The forearm of a therapy robot hangs in a fork round the patient's elbow. This is the fork's lower plate, the one that is driven. 100 a year.

Datum is the elbow axis, with u along the forearm, n toward the little finger, and depths below the arm's centre line. The drive's torque sensor, 56 mm across, ends at depth 60 and has six M4 threads on a 49 mm circle, the first at 30°. The forearm block's end face lies at depth 54, over u 46 to 92 and n 50 to 70, with M6 threads at u 56 and 82, n 60. The elbow rests above depth 54, so nothing may stand out there. Fixed parts of the drive begin at depth 64 within 42 mm of the axis.

A spasm puts 54 Nm about the axis and 200 N along it through the plate.

The sensor ends at depth 60 and the block at 54, with fixed metal from 64. A plate 8 mm thick, from 54 to 62, fits and turns 2 mm clear of the drive. A recess 56.04 mm across and 2 deep takes the sensor's end and centres the plate on the elbow axis, so the screws needn't.

It is milled from 6061 plate and anodised. The outline is a round of 32 mm radius about the axis that widens into a foot over the block, with its corners blended by radii of 6 and 10 mm.

All screws are countersunk. The M4 ones go in from the elbow's side and lie flush under the arm; the M6 ones go in from below, into the block. 200 N along the axis, 82 mm from the first M6 screw (56 in u and 60 in n), bends the plate there by 16 Nm, about 26 MPa in the 60 mm of width left beside the countersink.

The model, in CadQuery:

```python
"""Lower fork plate. x is u and y is n; z runs up from its underside, which lies at depth 62."""

import math
import cadquery as cq

CLEAR = {2: 2.4, 2.5: 2.9, 3: 3.4, 4: 4.5, 5: 5.5, 6: 6.6, 8: 9, 10: 11}
SUNK_HEAD = 2.24  # ISO 10642 head over thread diameter
SLIP = 0.04
LEAD_IN = 0.5


class SMALL:
    sensor_d = 56
    rim_pcd = 49
    rim_screws = 6


REGISTER = 2


class FORK:
    hub = 32
    t = 8
    end = 99


FORK_SCREWS = [(56, 60), (82, 60)]


class BLOCK:
    u = (46, 138)
    n = (50, 70)


def polar(r, angle):
    return r * math.cos(math.radians(angle)), r * math.sin(math.radians(angle))


def circle_of(pcd, count, start=0):
    return [polar(pcd / 2, start + 360 * k / count) for k in range(count)]


def rim_screws(s):
    return circle_of(s.rim_pcd, s.rim_screws, 180 / s.rim_screws)


def from_axis(edge):
    return math.hypot(edge.Center().x, edge.Center().y)


def fork_blank():
    arm = (
        cq.Workplane("XY")
        .polyline([
            polar(FORK.hub - 8, -50),
            (FORK.end, 12),
            (FORK.end, BLOCK.n[1]),
            (BLOCK.u[0] - 4, BLOCK.n[1]),
            polar(FORK.hub - 8, 120),
        ])
        .close()
        .extrude(FORK.t)
        .edges("|Z")
        .filter(lambda e: from_axis(e) > FORK.hub + 1)
        .fillet(6)
    )
    return (
        cq.Workplane("XY")
        .circle(FORK.hub)
        .extrude(FORK.t)
        .union(arm)
        .edges("|Z")
        .filter(lambda e: abs(from_axis(e) - FORK.hub) < 0.01)
        .fillet(10)
    )


recess_d = SMALL.sensor_d + SLIP

part = fork_blank().faces("<Z").workplane(origin=(0, 0, 0)).circle(recess_d / 2).cutBlind(-REGISTER)
part = (
    part.edges("%CIRCLE")
    .filter(lambda e: abs(2 * e.radius() - recess_d) < 1e-3 and abs(e.Center().z) < 1e-3)
    .chamfer(LEAD_IN)
)
part = (
    part.faces(">Z")
    .workplane(origin=(0, 0, FORK.t))
    .pushPoints(rim_screws(SMALL))
    .cskHole(CLEAR[4], SUNK_HEAD * 4, 90)
)
# Seen from below, y runs the other way
part = (
    part.faces("<Z")
    .workplane(origin=(0, 0, 0))
    .pushPoints([(x, -y) for x, y in FORK_SCREWS])
    .cskHole(CLEAR[6], SUNK_HEAD * 6, 90)
)

result = part
```
